The outer frame of a 3.9 kg indoor wall clock carries the front glass and the dial, and hangs the clock. Datum: the dial's face, z = 0, positive toward the viewer.

- Dial: face seats at z = 0, radius 257.5 mm; spigot of radius 252.1 at its root, 251.8 at its end, z = 9.5; pin 2.9 mm, 5 high, at radius 255.7 at twelve.
- Glass: 496 × 3 mm, front at z = 38.5, in a sponge channel of outer radius 249 squeezed to 1 mm each side. It enters from behind and is lapped at least 3 mm in front.
- Split ring behind it: 0.8 thick, seated radius 250.8, back at z = 33.7.
- Six wire clips: feet bear backward at z = -29.5, between radii 260 and 265.5, 10 N a foot, and must not slip inward.
- Hanger: on a flat back at z = -32.5; two M2.5 screws at x = ±12, y = 262; 155 N downward.
- Clear opening 480 mm; outside at most 600 mm; front at most z = 55.
- 20,000 a year.

Almost every interface here runs right round, so one extruded section can carry them all. I use 6063-T6, rolled into a hoop and butt welded at six; a straight-pull casting could not release the inward groove.

From the front, a hollow bead has a flat ledge at z = 39.5 that laps the glass by nearly 5 mm. Behind it are the pocket of 249 mm radius and a groove 1.8 mm deep and 1 mm wide for the 0.8 mm ring. A hollow shoulder gives the dial its flat seat, and the bore of 252.5 mm radius leaves 0.4 to 0.7 mm round the spigot. A 3.3 mm hole takes the pin.

The rear flange is 3 mm thick, over six turns of M2.5 thread. Its 2 mm lip stops the clips' feet sliding inward. Other walls are mostly 1.5 mm. A 3 mm hole in the ledge vents the bead during welding. The outside comes to 535 mm.

The part in CadQuery (millimetres):

```python
"""Rim."""

import cadquery as cq

RIM_R, RIM_BACK, RIM_T = 267.5, -32.5, 1.5
BAND_R, BAND_Z, CREASE = 265, -3, 0.7  # the rear band narrows to a crease
SHOULDER_Z, SHOULDER_R, STEP_R, STEP_Z = 9, 7, 257, 11.5  # round shoulder, and the small step in front of it
NECK_FOOT, NECK_TOP, BEAD_AT, BEAD_R = 254, (252, 38), (248, 41), 5  # tapering neck, and the hollow bead on it
FLANGE_R, FLANGE_T, LIP_H = 258.3, 3, 2  # rear flange; its lip keeps the clips' feet in
FLANGE_Z = RIM_BACK + FLANGE_T
KEY_Y = 255.7
KEY_HOLE = 3.3
KEY_H = 5
VENT_AT, VENT_D = (0, 246.5), 3  # airs the bead's hollow for the weld
GLASS_R = 248
GLASS_T = 3
GASKET_GAP = 1
SNAP_T = 0.8
GROOVE_DEPTH = 1.8
GROOVE_PLAY = 0.2
LEDGE_Z, POCKET_R = BEAD_AT[1] - RIM_T, GLASS_R + GASKET_GAP
GLASS_Z = LEDGE_Z - GASKET_GAP
SNAP_Z = GLASS_Z - GLASS_T - GASKET_GAP - SNAP_T
HANGER_SCREWS = [(-12, 262), (12, 262)]
HANGER_THREAD = 2.5


def rounded(corners):
    """A sketch through corners x, y, each with its own radius."""
    points = [c[:2] for c in corners]
    shape = cq.Sketch().polygon(points + points[:1])
    for x, y, r in corners:
        if r:
            shape = shape.reset().vertices(cq.selectors.NearestToPointSelector((x, y, 0))).fillet(r)
    return shape.reset()


def rim_section():
    """Radius and height. The dial seats on the flat back of the hollow shoulder, the gasket on the flat back of the hollow bead."""
    shoulder, bore, lip, groove = BAND_R - CREASE, NECK_FOOT - RIM_T, FLANGE_R + RIM_T, POCKET_R + GROOVE_DEPTH
    front = SNAP_Z + SNAP_T + GROOVE_PLAY
    wall = rounded([
        (FLANGE_R, RIM_BACK, 0.6), (RIM_R, RIM_BACK, 0.8), (BAND_R, BAND_Z, 0.4), (shoulder, BAND_Z, 0), (shoulder, SHOULDER_Z, SHOULDER_R),
        (STEP_R, SHOULDER_Z, 0), (STEP_R, STEP_Z, 2), (NECK_FOOT, STEP_Z, 0), (*NECK_TOP, 0), (NECK_TOP[0], BEAD_AT[1], 0), (POCKET_R, BEAD_AT[1], 0),
        (POCKET_R, front, 0), (groove, front, 0), (groove, SNAP_Z, 0), (POCKET_R, SNAP_Z, 0), (POCKET_R, SNAP_Z - RIM_T, 0.5), (groove + 0.2, SNAP_Z - 2 * RIM_T, 0),
        (bore, STEP_Z, 0), (bore, 0, 0.6), (shoulder - RIM_T - 0.3, 0, 0.5), (RIM_R - RIM_T - 0.3, FLANGE_Z, 0.4),
        (lip, FLANGE_Z, 0.4), (lip, FLANGE_Z + LIP_H, 0.4), (FLANGE_R, FLANGE_Z + LIP_H, 0.7)])
    hollow = rounded([(NECK_FOOT, RIM_T, 0.4), (shoulder - RIM_T, RIM_T, 0.4), (shoulder - RIM_T, SHOULDER_Z - RIM_T, SHOULDER_R - RIM_T), (NECK_FOOT, SHOULDER_Z - RIM_T, 0.4)])
    bead_hollow = (
        cq.Sketch()
        .push([BEAD_AT]).circle(BEAD_R - RIM_T).reset()
        .push([(BEAD_AT[0], BEAD_AT[1] + BEAD_R / 2)]).rect(2 * BEAD_R, BEAD_R, mode="i").reset()
    )
    return (
        cq.Sketch()
        .push([BEAD_AT]).circle(BEAD_R).reset()
        .push([(POCKET_R - BEAD_R, LEDGE_Z - BEAD_R / 2)]).rect(2 * BEAD_R, BEAD_R, mode="s").reset()
        .face(wall)
        .face(hollow, mode="s")
        .face(bead_hollow, mode="s")
        .clean()
    )


section = rim_section()
rim = cq.Workplane("XZ").placeSketch(section).revolve(360, (0, 0, 0), (0, 1, 0))

hanger_holes = (
    cq.Workplane("XY", origin=(0, 0, RIM_BACK))
    .pushPoints(HANGER_SCREWS)
    .circle(HANGER_THREAD / 2)
    .extrude(FLANGE_T + 1)
)
key_hole = cq.Workplane("XY", origin=(0, KEY_Y, 0)).circle(KEY_HOLE / 2).extrude(KEY_H)
vent = cq.Workplane("XY", origin=(*VENT_AT, LEDGE_Z)).circle(VENT_D / 2).extrude(RIM_T + 0.5)

result = rim.cut(hanger_holes).cut(key_hole).cut(vent)
```
